Front half of a robot's torso, with the front of two fixed arms. Millimetres: x across, y rearward, z up from the table under the neck.

- Back half: 83 wide, 143 across the arms at the elbows, top z=159, meets it at y=5, with a rebate 2.8 deep inside its edge. M3 screws come from behind at (x,z)=(±28.5,112) and (±28.5,141); the lower pair also clamps two 2 mm tabs of the lap.
- Lap: a dome below, top z=90.5, with a plinth up to z=93 whose front is y=−32.3. A recess between the knees, 43 wide at y=−35, has its floor at z=85 there, falling forward.
- Bearing block: 42 across, on the neck's axis, with a 38 mm groove, 3.15 high, at z=96, to centre the torso.
- Turning neck: 42 across, above z=148.
- Emblem: a 42 mm ring round a framed figure, centre z=120, in lit lines 2.2 wide, its lens glued in from outside.
- Lamp board: 46×44, front at y=−27.2, screws at (−18.5,137.5) and (18.5,102.5).
- Lifted by the arms: 25 N.
- 200 yearly; plain tools.

The neck turns close to this shell, so it has to sit true to the neck rather than to the lap. A rib inside reaches into the bearing block's groove with 0.3 mm of radial play, and the neck opening is 43.6 mm, 0.8 mm clear all round.

It is an ABS moulding with a 2.4 mm wall that draws straight forward, without side pieces. The neck opening therefore widens by 3° toward the seam. The lower edge follows the dome and its recess half a millimetre off or a little more.

Four bosses end at the seam with seats for heat-set inserts, and a 2.6 mm tongue enters the back's rebate, which keeps the edges level when someone lifts the robot by its arms. Two thinner posts carry the lamp board.

The emblem's lines are cut right through the wall, which would leave their inner islands loose. Two bars, 1.6 mm high, cross behind the lens and hold them, and cover little of the light.

The part in build123d (millimetres):

```python
"""Chest. The torso's front half, with the front of the fixed arms."""

import functools
import math
from build123d import *

ADD, CUT, KEEP = Mode.ADD, Mode.SUBTRACT, Mode.INTERSECT
ALL = (-200, 200)
WALL = 2.4
BOSS_D = 7.2
LAP_JOINT = 2.6
DRAFT = 0.6
SHUT_DRAFT = 3
CORNER_R, ROOT_R = WALL / 2, WALL / 4  # inside corners between walls, and at the roots of ribs
LAP_ROWS = [(-3, 77.5, -106.5, 73, 3.9), (9, 76.5, -105, 71.5, 3.7), (21, 75.5, -103, 70, 3.5), (33, 74.5, -100.5, 68, 3.3),
            (45, 73, -97, 64.5, 3.1), (56, 70.5, -91.5, 60, 3), (66, 67, -83, 54.5, 2.9), (74.5, 62, -72.5, 48.5, 2.8),
            (81, 55.5, -60.5, 42, 2.8), (86, 47.5, -48, 36, 2.8), (89, 39.5, -37.5, 30.5, 2.8), (90.5, 31, -28, 24, 2.8)]
LAP_DIP = [(-30, 86), (-56, 79), (-84, 67.5)]  # floor of the recess between the knees, y and z
LAP_DIP_HALF, LAP_DIP_TAPER, LAP_CREST = (22, 14), 12, -7
LAP_DIP_END = (-45, 28, 60)  # a low curved step closes it in front: the centre's y, the radius, and its height
BOX_HALF = 49
TORSO_HALF, TORSO_FRONT, TORSO_REAR, TORSO_R, TORSO_SEAM = 41.5, -35.5, 34, 12.5, 5
TORSO_Z, TORSO_TOP, SHOULDER_SLOPE, TORSO_TAPER, TORSO_GAP = 78, 159, 8, 1.3, 0.5
ARM_X, ARM_Z, ARM_BLEND = 36, 80, 1.5
ARM_ROWS = [(ARM_Z, 29, 22.5, 0), (93, 29.5, 22, 0), (106, 28, 20.5, 10), (119, 23.5, 18, 20), (131, 18, 15, 25), (141, 13, 11.5, 30), (147, 9, 8, 45), (149.5, 3, 2.5, 80)]
ELBOW_AT, ELBOW_RADII = (47, TORSO_SEAM, 86), (24.5, 24, 20)
EMBLEM_Z, EMBLEM_D, EMBLEM_LINE = 120, 42, 2.2
LENS_SEAT = 1.9
NECK_D = 42
SEAM_Y = -18
TAB_SCREWS, SHOULDER_SCREWS = [[(s * 28.5, z) for s in (1, -1)] for z in (112, 141)]
TORSO_SCREWS = TAB_SCREWS + SHOULDER_SCREWS
KEEPER_Z, KEEPER_GROOVE = 96, (38, 3.15)  # a rib in each torso half centres it in this groove of the bearing block
KEEPER_X = (-12, 24)  # the emblem's lead passes on its left
INSERT_D = 4
PILOT_22 = 1.7
PCB = 1.6
EMBLEM_BOARD_Y = -25.6
EMBLEM_HOLES = [(-18.5, 17.5), (18.5, -17.5)]
SLEEVE_Z = 148


def level(z):
    return Plane.XY.offset(z)


def front(y):
    """Seen from the front: x across, z up."""
    return Plane.XZ.offset(-y)


def side(x):
    """Seen from the right: y across, z up."""
    return Plane.YZ.offset(x)


PLANES, WAYS = {"x": side, "y": front, "z": level}, {"x": Vector(1, 0, 0), "y": Vector(0, 1, 0), "z": Vector(0, 0, 1)}


def rise(run, angle):
    return run * math.tan(math.radians(angle))


def about(middle, width):
    return middle - width / 2, middle + width / 2


def polar(r, angle):
    return r * math.cos(math.radians(angle)), r * math.sin(math.radians(angle))


def shifted(points, by):
    return [(u + by[0], v + by[1]) for u, v in points]


def block(xs, ys, zs, mode=ADD):
    with Locations((min(xs), min(ys), min(zs))):
        Box(*(max(v) - min(v) for v in (xs, ys, zs)), align=Align.MIN, mode=mode)


def rounds(axis, points, d, start, end, mode=ADD):
    """Round bosses, or holes, along x, y or z from start to end."""
    with Locations(*[PLANES[axis]((start + end) / 2) * Pos(*p) for p in points]):
        Cylinder(d / 2, abs(end - start), mode=mode)


def cones(axis, points, d, tip, root, mode=ADD, draft=DRAFT):
    """Moulded bosses, or cored holes: d at the tip, growing toward the root."""
    places = [Plane((PLANES[axis](tip) * Pos(*p)).position, z_dir=WAYS[axis] * (root - tip)) for p in points]
    with Locations(*places):
        Cone(d / 2, d / 2 + rise(abs(root - tip), draft), abs(root - tip), align=(Align.CENTER, Align.CENTER, Align.MIN), mode=mode)


def rib(axis, us, vs, tip, root, mode=ADD, draft=DRAFT, corner=0):
    """A moulded rib, or pocket: us by vs at the tip, growing toward the root."""
    grow = rise(abs(root - tip), draft)
    size = [max(w) - min(w) + 2 * grow for w in (us, vs)]
    with BuildSketch(PLANES[axis](root), mode=Mode.PRIVATE) as foot:
        with Locations((sum(us) / 2, sum(vs) / 2)):
            RectangleRounded(*size, corner + grow) if corner else Rectangle(*size)
    face = foot.sketch.faces()[0]
    extrude(face if face.normal_at().dot(WAYS[axis]) * (tip - root) > 0 else -face, amount=abs(root - tip), taper=draft, mode=mode)


def insert_holes(axis, points, mouth, floor):
    """The tapered seat of a heat-set insert, cored on down to the wall."""
    cones(axis, points, INSERT_D + 0.04 - 2 * rise(abs(floor - mouth), DRAFT), floor, mouth, CUT)


def blend_in(builder, fitting, radius, end=SEAM_Y):
    """Adds a fitting to a shell, and rounds the corner between them, but for where they end at that y."""
    before = builder.part
    add(fitting)
    fillet([e for e in new_edges(before, fitting, combined=builder.part) if abs(e.center().Y - end) > 0.01], radius)


def lap_outline(half, y0, y1, n, count=32):
    """Points round a full oval, from the middle of the rear."""
    points = []
    for k in range(count):
        c, s = polar(1, 90 + 360 * k / count)
        r = (abs(c) ** n + abs(s) ** n) ** (-1 / n)
        points.append((half * r * c, (y0 + y1) / 2 + (y1 - y0) / 2 * r * s))
    return points


@functools.cache
def lap_body(inset=0):
    with BuildPart() as lap:
        for k, (z, half, y0, y1, n) in enumerate(LAP_ROWS):
            below, above = LAP_ROWS[max(k - 1, 0)], LAP_ROWS[min(k + 1, len(LAP_ROWS) - 1)]
            lean = math.atan2(above[2] - below[2] + below[1] - above[1], 2 * (above[0] - below[0]))
            step = inset * math.cos(lean)
            points = lap_outline(half - step, y0 + step, y1 - step, n)
            with BuildSketch(level(z - inset * math.sin(lean))):
                with BuildLine():
                    add(Edge.make_spline([Vector(*p) for p in points], periodic=True, parameters=list(range(len(points) + 1))))
                make_face()
        loft()
    return lap.part


@functools.cache
def lap_dip(grow=0):
    (y0, z0), _, (y1, z1) = LAP_DIP
    a, b = (h + grow for h in LAP_DIP_HALF)
    with BuildPart() as dip:
        with BuildSketch(side(0)):
            with BuildLine():
                ThreePointArc(*[(y, z - grow) for y, z in LAP_DIP])
                Polyline((y1, z1 - grow), (y1, z0 + 10), (y0, z0 + 10), (y0, z0 - grow))
            make_face()
        extrude(amount=BOX_HALF, both=True)
        for s in (1, -1):
            along = Vector(s * (a - b), y0 - y1, z0 - z1)
            up = Vector(s * rise(1, LAP_DIP_TAPER), 0, 1)
            split(bisect_by=Plane((s * b, y1, z1), z_dir=along.cross(up) * s), keep=Keep.BOTTOM)
        y, r, z = LAP_DIP_END
        cones("z", [(0, y)], 2 * (r + grow), z, z0 + 20, KEEP, LAP_DIP_TAPER)
    return dip.part


def neck_notch(way):
    """The opening round the neck; in the chest it widens in straight lines to the seam."""
    r = NECK_D / 2 + 0.8
    with BuildPart(mode=Mode.PRIVATE) as notch:
        with BuildSketch(level(SLEEVE_Z)):
            Circle(r)
            if way < 0:
                x, y = polar(r, -SHUT_DRAFT)
                wide = x + rise(r - y, SHUT_DRAFT)
                Polygon((x, y), (wide, r), (-wide, r), (-x, y), align=None)
        extrude(amount=50, dir=(0, 0, 1))
    return notch.part


@functools.cache
def torso_body(way, inset=0):
    """Chest and arms on one side of the seam: way is -1 for the front, 1 for the back."""
    face, slope = (TORSO_FRONT, SHOULDER_SLOPE) if way < 0 else (TORSO_REAR, 1)
    walls = [((s * TORSO_HALF, TORSO_SEAM, TORSO_Z), (s, way * rise(1, 1.5), rise(1, TORSO_TAPER))) for s in (1, -1)]
    walls += [((0, face, TORSO_Z), (0, way, rise(1, TORSO_TAPER))), ((0, TORSO_SEAM, TORSO_TOP), (0, way * rise(1, slope), 1))]
    other_half = (ALL, (TORSO_SEAM, -100 * way), ALL)
    with BuildPart() as elbow:
        Sphere(1, rotation=(90, 0, 0))
        scale(by=tuple(r - inset for r in ELBOW_RADII))
    with BuildPart() as elbows:
        add(Pos(*ELBOW_AT) * elbow.part)
        mirror(about=Plane.YZ)
        block(*other_half, CUT)
    with BuildPart() as arm:
        for z, reach, half, lean in ARM_ROWS:
            inward, lower = polar(inset, lean)
            with BuildSketch(level(z - lower)):
                with Locations((ARM_X - inset * (z == ARM_ROWS[-1][0]), TORSO_SEAM)):  # its tip stays inside the torso
                    Ellipse(reach - inward, half - inward, rotation=180)
        loft()
    with BuildPart() as torso:
        block((-60, 60), (TORSO_SEAM - 20 * way, 60 * way), (ARM_Z, 180))
        for at, normal in walls:
            split(bisect_by=Plane(at, z_dir=normal).offset(-inset), keep=Keep.BOTTOM)
        fillet([e for e in torso.edges() if e.center().Z > ARM_Z + 1 and (e.center().Y - TORSO_SEAM) * way > -10], TORSO_R - inset)
        add([arm.part, arm.part.mirror(Plane.YZ)])
        block(*other_half, CUT)
        creases = [e for e in torso.faces().filter_by(GeomType.BSPLINE).edges() if e.center().Z > ARM_Z + 1 and abs(e.center().Y - TORSO_SEAM) > 0.01]
        fillet(creases, ARM_BLEND + inset)
        add(split(elbows.part, level(ARM_Z), Keep.TOP, Mode.PRIVATE))
        if not inset:
            skins = [f for f in torso.faces() if ELBOW_AT[2] < f.bounding_box().max.Z < ELBOW_AT[2] + ELBOW_RADII[2]]
            fillet([e for f in skins for e in f.edges() if e.center().Z > ELBOW_AT[2] + 1 and abs(e.center().Y - TORSO_SEAM) > 0.01], CORNER_R)
        add(split(elbows.part, level(ARM_Z), Keep.BOTTOM, Mode.PRIVATE))
    return torso.part


@functools.cache
def chest_seat(gap=TORSO_GAP):
    """Behind the lap's widest line the chest's edge runs straight to the seam."""
    with BuildPart() as seat:
        extrude(section(lap_body(-gap - 0.2), front(LAP_CREST), mode=Mode.PRIVATE), amount=60, dir=(0, 1, 0))
        add(lap_body(-gap) - lap_dip(-gap))
    return seat.part


def emblem_plane():
    return Plane(Pos(0, TORSO_FRONT + rise(EMBLEM_Z - TORSO_Z, TORSO_TAPER), EMBLEM_Z) * Rot(90 - TORSO_TAPER, 0, 0))


def emblem_outline(grow=0):
    """The lit lines on the chest: a ring, a frame and its stem."""
    edges = ((grow, ADD), (-EMBLEM_LINE - grow, CUT))
    with BuildSketch(mode=Mode.PRIVATE) as lines:
        for edge, mode in edges:
            Circle(EMBLEM_D / 2 + edge, mode=mode)
        for edge, mode in edges:
            with BuildSketch(mode=mode) as frame:
                with Locations((0, 3)):
                    Trapezoid(26.5 + 2 * edge, 19.5 + 2 * edge, 85)
                fillet(frame.vertices(), 4.5 + edge)
        for edge, mode in edges:
            with Locations((0, -13.8)):
                RectangleRounded(7.6 + 2 * edge, 17.4 + 2 * edge, 3.2 + edge, mode=mode)
    return lines.sketch


def seam_outline(inset):
    """The torso's outline at its seam, so far inside the skin."""
    return torso_body(-1, inset).faces().sort_by(Axis.Y)[-1]


def keeper(way):
    """The rib that centres a torso half on the neck, in the groove of the bearing block."""
    with BuildPart(mode=Mode.PRIVATE) as part:
        rib("y", KEEPER_X, about(KEEPER_Z, 1.9), way * 12, (TORSO_FRONT if way < 0 else TORSO_REAR) - way * 1.5)
        rounds("z", [(0, 0)], KEEPER_GROOVE[0] + 0.6, KEEPER_Z - 3, KEEPER_Z + 3, CUT)
    return part.part


board_screws = shifted(EMBLEM_HOLES, (0, EMBLEM_Z))
with BuildPart() as bosses:
    cones("y", TORSO_SCREWS, BOSS_D, TORSO_SEAM, TORSO_FRONT, draft=1)
    insert_holes("y", TORSO_SCREWS, TORSO_SEAM, TORSO_FRONT)
    cones("y", board_screws, 4.4, EMBLEM_BOARD_Y - PCB, TORSO_FRONT)
    add(torso_body(-1, WALL - 0.4), mode=KEEP)
with BuildPart() as chest:
    add(torso_body(-1))
    extrude(seam_outline(WALL / 2 + 0.05), amount=LAP_JOINT, dir=(0, 1, 0))  # tongue
    extrude(seam_outline(WALL - 0.15), amount=LAP_JOINT, dir=(0, 1, 0), mode=CUT)
    add(torso_body(-1, WALL), mode=CUT)
    add(chest_seat(), mode=CUT)
    add(bosses.part)
    blend_in(chest, keeper(-1), ROOT_R, TORSO_SEAM)
    rounds("y", board_screws, PILOT_22, EMBLEM_BOARD_Y - PCB - 5.6, EMBLEM_BOARD_Y, CUT)
    add(neck_notch(-1), mode=CUT)
    extrude(emblem_plane().offset(1) * emblem_outline(0.15), amount=WALL + 2, dir=(0, 1, 0), mode=CUT)
    with Locations(emblem_plane() * Pos(0, 0, -LENS_SEAT - 1)):  # bars behind the lens carry what the lit lines cut free
        with Locations((0, 3), (0, -13)):
            Box(EMBLEM_D + 3, 1.6, 2)

result = chest.part
```
